- Backs the thin plate from which a vehicle's suspension damper hangs on a pin.
- Datum: the pin's axis, at the plate's rear face. The plate is 10 or 12 mm thick, depending on the place.
- A flat steel surface runs 20 mm above the axis and along the plate, and may help to carry this piece.
- On the front the pin's shoulder, 36 mm across, is drawn against the plate by an M10 screw of class 12.9 with 43 kN. The screw's tip comes 25 to 27 mm out of the plate's rear.
- The damper pulls and pushes with up to 5 kN, 40.5 mm in front of the plate at worst, and the shoulder must not lift.
- Indoors, with dirt from the floor.
- 48 a year.

The damper tries to tilt the pin with 5,000 × 0.0405 = 203 N m. A plate of 10 mm would flex under that and has too little thread for 43 kN. A solid block behind it gives both stiffness and thread.

It is sawn from S355 flat bar, 50 × 40 mm and 30 mm deep. Half of the 40 mm reaches exactly to the surface above, so the block can be welded there as well as to the plate. Both sides are larger than the 36 mm shoulder, which is therefore backed all round.

The M10 thread runs right through, so chips fall out and the screw can't bottom. At least 25 mm of it engages. Even if only half of the thread's cylinder carries, 43,000 / (π × 10 × 25 / 2) = 110 MPa in shear.

It is tapped after welding, which would distort a finished thread.

The model, in FreeCAD:

```python
"""Damper block."""

import FreeCAD as App
import Part
from FreeCAD import Vector

long = 50
wide = 40
high = 30
thread = 10

block = Part.makeBox(long, wide, high, Vector(-long / 2, -wide / 2, 0))
bore = Part.makeCylinder(thread / 2, high)

result = block.cut(bore)
Part.show(result)
```
